The rear end piece of a music-box drum carries the drum's bearing and receives its drive. Take z = 0 at the end of the drum's shell, positive to the rear.

- The steel shell has a 13.4 mm bore, is 15.3 mm over its corners, and has an end notch 2 mm wide and 1.2 mm deep.
- A drive wheel with a 4.2 mm bore turns on this piece between z = 0.9 and 7.8. Its two opposite pawls, at z = 0.9 to 2.2, must push the drum forward, which is anticlockwise seen from the rear, at any of 24 positions and slip in reverse. Their tips work between radii of 7.5 and 8 mm.
- The rear bearing is a 90 degree conical seat, 4 mm across at z = 8.0, narrowing to a 2.5 mm bore. End play there is 0.02 mm.
- A sister product needs a gear of 46 teeth, module 0.43, 20 degrees, from z = 0 to 2.
- Torque reaches 230 N·mm.
- Quantity: 100,000 a year.

One acetal moulding can join gear, ratchet, arbor and pivot, because all of them pull along the axis. Acetal also runs well in a bearing without oil.

1. A hollow spigot, 13.5 mm across and 7 mm long, presses into the shell with 0.1 mm of interference. The outer rim's 15.4 mm bore clears the shell's corners.
2. The press fit alone isn't trusted with 230 N·mm. A lug 1.9 mm wide and 1.1 mm long sits in the shell's notch.
3. The ratchet is sunk 1.2 mm into the gear's face. Its 24 saw teeth are 0.5 mm high with radial driving faces, and about 1.35 mm of wall remains to the gear's roots.
4. The wheel sits on a 6.4 mm shoulder at z = 0.9 and turns on a 4 mm arbor.
5. The arbor ends in a 90 degree cone with a 2.2 mm pilot, which stays clear of the 2.5 mm bore.
6. A 1.8 mm core runs up the arbor as far as z = 4.6 and leaves a wall of about 1.1 mm there. The rest of the arbor is solid.

The part in CadQuery (millimetres):

```python
"""Gear end. From the face on which the shell ends."""

from math import acos, cos, pi, radians, sin, tan
import cadquery as cq

DRUM_Y = -14.2
SHELL_D, SHELL_L = 15, 22  # wrapped round, with a seam
SHELL_T = 0.8
NOTCH_W = 2
NOTCH_L = 1.2
CAP_D = 18
SPIGOT_L, SPIGOT_WALL, SPIGOT_FIT, RIM_BORE, LEAD_IN = 7, 1.2, 0.1, 15.4, 0.3  # the rims clear the shell's corners
GEAR_RIM, GEAR_T, GEAR_MODULE, GEAR_TEETH = 1.6, 2, 0.43, 46
CONE_D = 4
PIVOT_D = 2.2
PIVOT_L = 1.8
END_PLAY = 0.04
RATCHET_D, RATCHET_TEETH, RATCHET_H, RATCHET_DEPTH, ARBOR_CORE = 16, 24, 0.5, 1.2, 1.8
WHEEL_SEAT = 0.9
WHEEL_SEAT_D = 6.4
BACKLASH = 0.06
WALL_Y = 15.8


def polar(r, angle):
    return r * cos(angle), r * sin(angle)


def gear(module, teeth):
    """The outline of a 20 degree involute gear, with a tooth on +x."""
    pitch, base = module * teeth / 2, module * teeth / 2 * cos(radians(20))
    radii = (pitch - 1.25 * module, pitch, pitch + module)
    roll = [acos(min(1, base / r)) for r in radii]
    half = [(pi * module / 2 - BACKLASH) / (2 * pitch) + tan(roll[1]) - roll[1] - tan(a) + a for a in roll]
    outline = cq.Workplane("XY")
    for k in range(teeth):
        rise, fall = ([polar(r, k * 2 * pi / teeth + side * h) for r, h in zip(radii, half)] for side in (-1, 1))
        outline = outline.lineTo(*rise[0]) if k else outline.moveTo(*rise[0])
        outline = outline.threePointArc(rise[1], rise[2]).lineTo(*fall[2]).threePointArc(fall[1], fall[0])
    return outline.close()


def socket(depth):
    """Takes an end of the split shell: a rim outside."""
    r = (SHELL_D + SPIGOT_FIT) / 2 - SHELL_T
    rim = (
        cq.Workplane("XY")
        .circle(CAP_D / 2)
        .circle(RIM_BORE / 2)
        .extrude(depth)
        .faces(">Z")
        .edges(cq.selectors.RadiusNthSelector(0))
        .chamfer(LEAD_IN)
    )
    spigot = (
        cq.Workplane("XY")
        .circle(r)
        .extrude(SPIGOT_L)
        .faces(">Z")
        .edges()
        .chamfer(LEAD_IN)
        .cut(cq.Solid.makeCone(r - SPIGOT_WALL - 0.1, r - SPIGOT_WALL, SPIGOT_L))
    )
    return rim.union(spigot)


def pivot(neck):
    """A neck, the cone that runs in its seat, and a pilot that stays clear of the seat's bore."""
    return (
        cq.Workplane("XZ")
        .polyline([
            (0, 0),
            (CONE_D / 2, 0),
            (CONE_D / 2, neck),
            (PIVOT_D / 2, neck + (CONE_D - PIVOT_D) / 2),
            (PIVOT_D / 2, neck + PIVOT_L - LEAD_IN),
            (PIVOT_D / 2 - LEAD_IN, neck + PIVOT_L),
            (0, neck + PIVOT_L),
        ])
        .close()
        .revolve(360, (0, 0, 0), (0, 1, 0))
    )


def ratchet():
    """The corners of the hollow with the saw teeth; their steep faces are radial."""
    radii = (RATCHET_D / 2, RATCHET_D / 2 - RATCHET_H)
    return [polar(r, k * 2 * pi / RATCHET_TEETH) for k in range(RATCHET_TEETH) for r in radii]


r, floor = SHELL_D / 2 - SHELL_T, GEAR_T - RATCHET_DEPTH

# the lug that drives the shell
lug = (
    cq.Workplane("XY", origin=(SHELL_D / 2 - SHELL_T / 2, 0, -(NOTCH_L - 0.1)))
    .box(2 * SHELL_T, NOTCH_W - 0.1, NOTCH_L - 0.1, centered=(True, True, False))
    .edges("|X and <Z")
    .chamfer(LEAD_IN)
)
hollow = cq.Workplane("XY", origin=(0, 0, floor)).polyline(ratchet()).close().extrude(RATCHET_DEPTH)
core = cq.Solid.makeCone(ARBOR_CORE / 2, ARBOR_CORE / 2 - 0.1, 3 * ARBOR_CORE, pnt=cq.Vector(0, 0, -floor))

result = (
    gear(GEAR_MODULE, GEAR_TEETH)
    .extrude(GEAR_T)
    .union(socket(GEAR_RIM).rotate((0, 0, 0), (1, 0, 0), 180))
    .union(lug)
    .cut(hollow)
    .union(cq.Workplane("XY").circle(r).extrude(-floor))
    .union(cq.Workplane("XY").circle(WHEEL_SEAT_D / 2).extrude(WHEEL_SEAT))  # seat and arbor of the worm wheel
    .union(pivot(WALL_Y - DRUM_Y - SHELL_L - END_PLAY / 2))
    .cut(core)
)
```
